- Floor of a shop cash drawer's case; everything inside stands on it. 30,000 a year, indoors.
- Datum: centreline x = 0, case front y = 0, underside z = 0. Room: x ±164, y up to 348.
- The cover's flanges lie underneath. M4 screws come up at (±142, 14), (±138, 334), (±138, 70) and (±138, 270); two more, for the rear wall, at (±110, 339).
- Two rails stand on it at x ±153 to ±164, y 13 to 343. Rollers run at x ±144 to ±152, behind y = 100.
- A latch plate sits 3 mm above the top face on M3 screws at (-62, 280), (-30, 322) and (80, 296.5).
- An emergency lever passes through at (-1.5, 266) and needs 22 x 7 mm.
- Two rubber buffers, 56 long at x ±108, need an edge 0.8 thick at y = 6, up to z = 8.5. Each passes on about 60 N, 6 mm above the floor.
- Must hook onto two 4 mm counter screws near (±112, 300).

One flat sheet with one fold does all of this. I take 0.8 mm galvanised steel, which needs no paint, stamped with its holes and then folded at the front.

The fold is the stop: a lip 8.5 mm high across the full width. Over one buffer its section modulus is 56 x 0.8² / 6 = 6 mm³, so 60 N at 6 mm gives 60 MPa.

The latch needs 3 mm of air below it. Three embossed pads, 10 mm across on top, give that without spacers and leave the screw heads recessed underneath. The M4 holes are 5 mm, eight of them for weld nuts on the top face; the rear ones at x ±138 keep their nuts clear of the rollers' track.

The keyholes run sideways. The drawer's blows go fore and aft, so they can't shake the case off its screws.

The part in CadQuery (millimetres):

```python
"""Base."""

import cadquery as cq

WIDTH = 330
DEPTH = 348
SHEET = 0.8
INSIDE = WIDTH - 2 * SHEET - 0.8
FEET = [(s * x, y) for x, y in ((142, 14), (138, DEPTH - 14)) for s in (-1, 1)]  # the rear nuts stand clear of the rollers' track
COVER_SCREWS = [(s * 138, y) for y in (70, 270) for s in (-1, 1)]
BACK_SCREWS = [(s * 110, DEPTH - 9) for s in (-1, 1)]
M4_HOLE = 5  # coarse, for welded nuts
KEYHOLES = [(s * 112, 300) for s in (-1, 1)]  # for two 4 mm screws in the counter, against tipping
STOP_Y = 6
STOP_H = 8.5
STANDOFF = 3
TAIL_Y = 266
EJECTOR_X = 80
GUIDES = (285, 308)
PLATE_SCREWS = [(-62, 280), (-30, 322), (EJECTOR_X, sum(GUIDES) / 2)]

PAD_D, TAIL_SLOT = 10, (22, 7)

start = STOP_Y + 2 * SHEET

# the sheet with its front edge bent up
base = (
    cq.Workplane("YZ")
    .moveTo(DEPTH, 0)
    .lineTo(start, 0)
    .tangentArcPoint((STOP_Y, 2 * SHEET), relative=False)
    .lineTo(STOP_Y, STOP_H)
    .lineTo(STOP_Y + SHEET, STOP_H)
    .lineTo(STOP_Y + SHEET, 2 * SHEET)
    .tangentArcPoint((start, SHEET), relative=False)
    .lineTo(DEPTH, SHEET)
    .close()
    .extrude(INSIDE / 2, both=True)
    .edges("(|Z and >Y) or (|Y and >Z)")
    .fillet(3)
)

# for the emergency lever
tail_slot = (
    cq.Workplane("XY")
    .box(*TAIL_SLOT, SHEET, centered=(True, True, False))
    .edges("|Z")
    .fillet(1)
    .translate((-1.5, TAIL_Y, 0))
)
base = base.cut(tail_slot)

# they run sideways, across the drawer's blows
slots = cq.Workplane("XY").pushPoints([(x - 5, y) for x, y in KEYHOLES]).slot2D(10 + 4.5, 4.5).extrude(SHEET)
heads = cq.Workplane("XY").pushPoints(KEYHOLES).circle(5).extrude(SHEET)
base = base.cut(slots).cut(heads)

# embossed pads carry the latch
cone = cq.Solid.makeCone(PAD_D / 2 + STANDOFF, PAD_D / 2, STANDOFF)
pads = cq.Workplane("XY").pushPoints(PLATE_SCREWS).eachpoint(lambda loc: cone.moved(loc), True)
pad_holes = cq.Workplane("XY").pushPoints(PLATE_SCREWS).circle(1.7).extrude(STANDOFF + SHEET)
base = base.union(pads.translate((0, 0, SHEET))).cut(pads).cut(pad_holes)

screw_holes = (
    cq.Workplane("XY")
    .pushPoints(FEET + COVER_SCREWS + BACK_SCREWS)
    .circle(M4_HOLE / 2)
    .extrude(SHEET)
)
result = base.cut(screw_holes)
```
